Design the outer corner of a mobile robot's body, where no scanner stands. Datum: the corner of the body's rectangle at floor level; x runs inward along the end, y along the flank.
- Sheet covers meet it from both sides. Their faces lie 4 mm inside the rectangle and end 57.5 mm from the corner; their inner edges are mitred away from it.
- Between z 138 and z 222 the covers leave a slot for the scanners' beams. On each side a folded sheet closes the slot's end; its edge stands 9.4 mm inside the rectangle, just behind the post.
- Visible from z 25 to z 335, and chamfered by 42 mm so the robot can turn.
- Below: floor plate, underside z 26.9, with M4 threads at (24, 46) and (46, 24).
- Above: steel ring, top z 333.1, with M4 threads at (54, 68) and (64, 58). The rim's corner piece is screwed down through this part, its foot at z 335.76.
- Loads: knocks from feet and trolleys. Indoors, 5 to 50 °C.
- 120 a year, painted.

A tall chamfered shell with a flange at each end would take several folds and welds in sheet, and 120 a year won't pay for a mould. Sintered PA12 gives it in one piece, ready for sanding and paint.

The shell is 3 mm thick with legs of 57 mm, which leaves a seam of 0.5 to each cover. It stands 4 mm proud of them, so a small misfit doesn't show. Both legs turn inward to 8.4 mm, which stiffens their edges and closes the view through the seam.

The foot is a 1.9 mm flange that fits under the floor plate with 3 mm of play. It ends with the shell at z 22, which is 3 mm below the skirt. So the post shows 3 mm lower than the brief's z 25, which is the price of the play. The head flange is 2.66 mm, the exact gap between ring and rim, so the rim's own screws clamp it. Both flanges follow the covers' mitres and fill the gap between them. Holes of 5 mm for M4 screws let the post be shifted until the seams are even. The top edges are rounded by 2.5.

The play is there because the flanges straddle the frame: there are 309.2 mm between them, and 306.2 from the floor plate's underside to the ring's top. Sintering can leave the post 0.3 % short, which is 0.9 mm, and a welded frame can easily stand 1 mm too tall. A foot level with the skirt would then be 1.9 mm short of going on. With 2 mm of play only 0.1 would be left, and paint on four faces can use that up; 3 mm leaves 1.1.

Washers on the foot's screws fill whatever gap is left under the floor plate. The screws are M4 x 12: past the flange and 3 mm of washers, 7 mm remain for the plate's thread. Their button heads reach down to about z 20. That costs some ground clearance at this corner, for which the brief sets no figure.

CAD program (FreeCAD, mm):

```python
"""Blind post. A corner without a scanner. The origin is the brief's, but x runs outward here, so the post lies at negative x."""

import math
import FreeCAD as App
import Part
from FreeCAD import Vector

SKIN = 1.9
MEDIUM = 4.76
SKIN_R = 2  # inside radius of folds in the thinnest sheet
WALL = 3  # sintered pieces and acrylic
SEAM = 0.5
FLOAT = 5  # for an M4 screw where folded and welded pieces meet
HALF_W, HALF_L = 359, 475
SKIRT_Z = 25
FOOT_PLAY = 3  # the flanges straddle a welded frame; washers fill what is left under the floor plate
SHOULDER_Z = 335
POST, POST_CHAMFER, POST_PROUD, POST_BLEND = 57, 42, 4, 2.5  # corner posts: leg, chamfer, step to the panels, round of the top edge
WEDGE = 105
SCANNER_IN = 62
RETURN = 30  # the lower covers' flange under the floor
POST_FOOT_SCREWS = ((24, 46), (46, 24))
RIM_W = 345
RIM_L = 457
CAP_SCREWS = ((40, 50), (50, 40))
SHIM = 2.66
RING_TOP = SHOULDER_Z - SKIN
WEB_X, WELL_Y = 235, 392
WEB_OUT, WALL_OUT = WEB_X + MEDIUM, WELL_Y + MEDIUM

BACK_U, BACK_V = HALF_W - WEB_OUT, HALF_L - WALL_OUT
KNEE = POST_PROUD + SKIN + SKIN_R + SEAM
POST_FACE = [(KNEE, POST), (0, POST), (0, POST_CHAMFER), (POST_CHAMFER, 0), (POST, 0), (POST, KNEE)]


def corner_slab(points, hand, z0, z1):
    corners = [Vector(hand * u, v, z0) for u, v in points]
    return Part.Face(Part.makePolygon(corners + corners[:1])).extrude(Vector(0, 0, z1 - z0))


def corner_shell(hand, z0, z1):
    """The chamfered outer wall of a corner."""
    bevel = POST_CHAMFER + WALL * math.tan(math.radians(22.5))
    inside = [(POST - WALL, KNEE), (POST - WALL, WALL), (bevel, WALL), (WALL, bevel), (WALL, POST - WALL), (KNEE, POST - WALL)]
    return corner_slab(POST_FACE + inside, hand, z0, z1)


def corner_flange(hand, z, t, reach, screws):
    """A flange that fills the gap between the covers' mitres out to reach."""
    along = lambda depth: POST + (WEDGE - POST) * (reach - KNEE) / (depth - KNEE)
    flange = corner_slab([*POST_FACE, (along(BACK_V), reach), (reach, along(BACK_U))], hand, z, z + t)
    for u, v in screws:
        flange = flange.cut(Part.makeCylinder(FLOAT / 2, t + 2, Vector(hand * u, v, z - 1)))
    return flange


def corner_foot(hand):
    return corner_flange(hand, SKIRT_Z - FOOT_PLAY, SKIN, RETURN + POST_PROUD, POST_FOOT_SCREWS)


def corner_head(hand):
    return corner_flange(hand, RING_TOP, SHIM, SCANNER_IN, [(HALF_W - RIM_W + u, HALF_L - RIM_L + v) for u, v in CAP_SCREWS])


def post_brow(post):
    """The three top edges of a post's face."""
    top = RING_TOP + SHIM
    centers = [(e, e.CenterOfMass) for e in post.Edges]
    return [e for e, c in centers if abs(c.z - top) < 0.001 and abs(c.x) + c.y < POST]


part = corner_shell(-1, SKIRT_Z - FOOT_PLAY, SHOULDER_Z)
part = part.multiFuse([corner_foot(-1), corner_head(-1)]).removeSplitter()
result = part.makeFillet(POST_BLEND, post_brow(part))
Part.show(result)
```
